- Inner half of a spraying drone's arm. Datum: its inner end, x outward, z up; sizes in mm.
- It butts on a stop at x = 0. Two clamps, each 12 wide, hold it at x = 18 and 69. Their seats take a section 40 across four flats, with round corners on a circle of 45.
- An M3 screw enters from above at x = 18.
- A fold joint's socket covers x = 236 to 285 and ends there. It has 3.4 holes at x = 246 and 272 above, below and on the left, and at x = 246 on the right, and a 10 hole above at x = 259.
- Two 5 mm leads and one of 2 mm run inside; their plug is 21 × 16.
- A rotor at x = 734 lifts with up to 150 N.
- Outdoors, in spray mist.
- 12,000 a year.

The greatest bending is at the outer clamp's edge, x = 75 mm: 150 N × 0.659 m = 99 N m. With a wall of 1.5 mm, even a plain round tube of 40 mm would see 59 MPa. This section has more metal further out, so 6061-T6, which yields at about 240 MPa, has a good margin.

The clamps set the outside, so the tube is an extruded profile, sawn to 285 mm and drilled. The bore is 37 mm across flats and passes the plug easily.

Every hole goes through one wall only:
- 3.4 mm at x = 18 for the retaining screw.
- Seven of 3.3 mm in line with the socket's holes, for 3.2 mm rivets.
- 10 mm on top at x = 259.

The largest hole lies inside the socket, where the joint's body helps to carry the bending. Black anodising protects the tube outdoors.

The part in CadQuery (millimetres):

```python
"""Inner arm tube."""

import cadquery as cq

M3 = 3
M4 = 4
M6 = 6
CLEAR = {M3: 3.4, M4: 4.2, M6: 6.6}
RIVET_HOLE = 3.3
INNER_STATION = 98
TUBE_FLATS, TUBE_CORNERS, TUBE_WALL = 40, 45, 1.5
TUBE_START, TUBE_L = 80, 285
HINGE_R = 384
HINGE_RIVETS = [(-58, 0), (-32, 0), (-58, 180), (-32, 180), (-58, -90), (-32, -90), (-58, 90)]  # x, turn about the arm from upright
BUNG_X, BUNG_D = -45, 10


def tube_bar(grow=0):
    """The inner arm: four flats with round corners."""
    flats = TUBE_FLATS + 2 * grow
    corners = cq.Workplane("YZ").circle(TUBE_CORNERS / 2 + grow).extrude(TUBE_L)
    return (
        cq.Workplane("YZ")
        .rect(flats, flats)
        .extrude(TUBE_L)
        .intersect(corners)
        .edges("|X")
        .fillet(5 + grow)
    )


def inner_tube_holes():
    """Place along the tube, turn about it, and size."""
    hinge = HINGE_R - TUBE_START
    return [(hinge + x, turn, RIVET_HOLE) for x, turn in HINGE_RIVETS] + [(INNER_STATION - TUBE_START, 0, CLEAR[M3]), (hinge + BUNG_X, 0, BUNG_D)]


tube = tube_bar().cut(tube_bar(-TUBE_WALL))
for x, turn, d in inner_tube_holes():
    drill = cq.Workplane("XY").center(x, 0).circle(d / 2).extrude(TUBE_FLATS)
    tube = tube.cut(drill.rotate((0, 0, 0), (1, 0, 0), turn))

result = tube
```
